The outer cover of a robotic lawn mower shades the sealed lid below it and is what the owner sees. Positions are from the lid's flat top, over the middle of the rear axle.

- Held by four rubber posts of 12.5 mm, at ±86 mm / 308 ahead and ±108 mm / 8 behind. Each has a 19 mm collar, 3 mm high, and a 13.6 mm bead 5 to 6 mm up. Screw heads in the posts reach 12.5 mm up.
- Must pull off by hand, as the lid's screws are under it.
- The lid reaches from 355 mm ahead to 61 mm behind, and ±156 mm sideways. From 163 to 270 mm ahead it narrows to ±95 mm, which frees a hand grip on each side; the cover must leave both free.
- A keypad housing, 104 mm wide at its top and 1 mm larger all round at its foot, stands through it from 134 to 280 mm ahead. Its corners have a radius of 17 mm and its top is 54 mm up; it must stay proud.
- More than 370 mm ahead, the front axle swings up to 18 mm below the lid's top at ±65 mm, and higher further out.
- Radio and satellite antennas lie underneath.
- Sun, rain and knocks, for years. 4,000 a year.

Antennas underneath rule out metal, and years of sun point to ASA. It is injection moulded in a polished cavity, which gives the gloss without paint.

The cover is a 3 mm sheet, about 318 mm wide and 470 mm long, crowned across to a radius of 8 m so that it sheds water and resists denting. A skirt below stiffens it. The skirt thins to 1 mm at its edge, for draft, and ends 2 mm above the lid, so that the cover rests on the posts' 3 mm collars and doesn't rattle on the lid.

Four sockets hang from the sheet. Each is 13 mm at its mouth, with a ridge just inside that leaves 12.7 mm. The post's 13.6 mm bead snaps past the ridge and stays squeezed behind it, so a firm pull frees the cover without tools. Roots have a radius of 1.2 mm.

A skirt 2.9 mm thick where it meets the 3 mm sheet, or socket walls of 2.3 mm, would leave sink marks in the gloss that the owner sees. Both are therefore at most 1.8 mm at the root, 60% of the sheet. The skirt has only 0.5° of draft on each side, which keeps 1 mm at its edge; the sockets' walls keep 1.1 mm at the mouth. The ridge is slim enough to stay within that wall.

The opening leaves 0.8 to 1.5 mm round the keypad housing, so the cover can move on its rubber.

The model, in CadQuery:

```python
"""Cover. x: to the mower's left, y: to the rear, z: up from the ground under the rear axle; the lid's flat top is at z = 199."""

import math
import cadquery as cq


def both(*half):
    """Corners (x, y, radius) of an outline that is symmetric about x = 0, from its left half, front to rear."""
    return [*half, *((-x, y, r) for x, y, r in reversed(half) if x)]


def pairs(*points):
    return [(side * x, y) for x, y in points for side in SIDES]


def oblong(half_width, front, rear, radius):
    return both((half_width, front, radius), (half_width, rear, radius))


SIDES = (1, -1)
RIB_DRAFT = math.tan(math.radians(0.6))  # ribs, bosses and bores
RIM = both((48, -355, 250), (141, -328, 8), (148, -288, 8), (95, -270, 12), (96, -163, 16), (157, -113, 14), (153, 56, 20), (0, 63, 1200))
COVER = both((0, -406, 120), (41, -398, 8), (65, -368, 6), (135, -352, 18), (149, -286, 14), (95, -273, 16), (99, -166, 18), (160, -117, 14), (158, 32, 60), (151, 62, 16), (0, 70, 1500))
COVER_LINE = [(-420, 188), (-368, 204), (-283, 221.5), (-167, 239.5), (-70, 248.5), (-25, 246.5), (8, 238), (31, 229.2)]
TAIL_BLEND, TAIL_END, COVER_T, CROWN_R, SKIRT_Z = (42, 227.5), (82, 228), 3, 8000, 201
POSTS = pairs((86, -308), (108, 8))
POST_D = 13
SKIRT_ROOT_R = 1.2
SKIRT_DRAFT = math.tan(math.radians(0.5))  # leaves 1 at the skirt's edge
POD = oblong(52, -280, -134, 17)


def outline(corners, z=0.0, inset=0.0, least=0.6):
    """A wire at height z through anticlockwise corners (x, y, radius), set in by inset; no radius shrinks under least."""
    points, stops = [cq.Vector(x, y, 0) for x, y, _ in corners], []
    for k, (_, _, radius) in enumerate(corners):
        come, go = (points[k] - points[k - 1]).normalized(), (points[(k + 1) % len(points)] - points[k]).normalized()
        turn = math.atan2(come.cross(go).z, come.dot(go))
        left, hand = cq.Vector(-come.y - go.y, come.x + go.x, 0).normalized(), math.copysign(1, turn)
        corner, r = points[k] + left * (inset / math.cos(turn / 2)), max(radius - hand * inset, least)
        reach, rise = r * math.tan(abs(turn) / 2), r / math.cos(turn / 2) - r
        stops.append([(p.x, p.y) for p in (corner - come * reach, corner + left * (hand * rise), corner + go * reach)])
    path = cq.Workplane("XY", origin=(0, 0, z)).moveTo(*stops[-1][-1])
    for start, middle, end in stops:
        path = path.lineTo(*start).threePointArc(middle, end)
    return path.close().val()


def stack(corners, *levels):
    """A drafted solid through one outline at several levels (z, inset)."""
    return cq.Solid.makeLoft([outline(corners, z, inset) for z, inset in levels], True)


def is_notch(edge, solid):
    """Whether an edge is a sharp inside corner of a solid."""
    middle = edge.positionAt(0.5)
    normals = [face.normalAt(middle) for face in edge.ancestors(solid, "Face").Faces()]
    if len(normals) != 2 or normals[0].cross(normals[1]).Length < 0.55:
        return False
    return solid.isInside(middle + (normals[0] - normals[1]) * 0.1)


def rib_round(corners, root, tip, outer, inner, draft=RIB_DRAFT):
    """A rib that follows an outline between two insets, and thins from root to tip."""
    lean, past = abs(tip - root) * draft, math.copysign(1, tip - root)
    return cq.Workplane(obj=stack(corners, (root, outer), (tip, outer + lean))).cut(
        stack(corners, (root - past, inner + draft), (tip + past, inner - lean - draft))
    )


def peg(d, root, tip, draft=RIB_DRAFT):
    """A boss or core pin along z, d across at its tip."""
    length = abs(tip - root)
    return cq.Solid.makeCone(d / 2 + length * draft, d / 2, length, cq.Vector(0, 0, root), cq.Vector(0, 0, tip - root))


def under_cover(depth):
    """All that lies more than depth under the cover's crowned top."""
    *line, blend, tail = [cq.Vector(0, y, z - depth) for y, z in (*COVER_LINE, TAIL_BLEND, TAIL_END)]
    back = cq.Edge.makeSpline(line)
    crease = cq.Edge.makeSpline([line[-1], blend], tangents=[back.tangentAt(1), (tail - blend).normalized()])
    corners = [blend, tail, cq.Vector(0, tail.y, 170), cq.Vector(0, line[0].y, 170), line[0]]
    section = cq.Wire.assembleEdges([back, crease, *(cq.Edge.makeLine(a, b) for a, b in zip(corners, corners[1:]))])
    crown = cq.Vector(0, 0, 245 - CROWN_R), cq.Vector(0, 1, 245 - CROWN_R)
    return cq.Solid.revolve(section.rotate(*crown, -1.5), [], 3, *crown)


def torus(bore, cord, z):
    return cq.Solid.makeTorus((bore + cord) / 2, cord / 2, cq.Vector(0, 0, z), cq.Vector(0, 0, 1))


cover = cq.Workplane(obj=stack(COVER, (180, 0), (255, 0.8))).intersect(under_cover(0)).cut(under_cover(COVER_T))

# skirt, and four sockets; at most 1.8 thick at the sheet, against sink marks
socket = (
    cq.Workplane(obj=peg(POST_D + 2.2, 245, SKIRT_Z + 1))
    .cut(peg(POST_D - 0.9, SKIRT_Z, 246))
    .union(torus(POST_D - 0.35, 1.2, SKIRT_Z + 2.2))  # ridge under the post's bead, within the wall
)
skirt = rib_round(RIM, 250, SKIRT_Z, 3.2, 5.1, SKIRT_DRAFT)
for x, y in POSTS:
    skirt = skirt.union(socket.translate((x, y, 0)))
cover = cover.union(skirt.intersect(under_cover(COVER_T / 2)))

solid = cover.solids().val()
cover = (
    cover.edges()
    .filter(lambda edge: edge.positionAt(0.5).z > SKIRT_Z + 3 and is_notch(edge, solid))
    .fillet(SKIRT_ROOT_R)
)
cover = cover.cut(stack(POD, (210, -1.3), (255, -1.8)))

result = cover
```
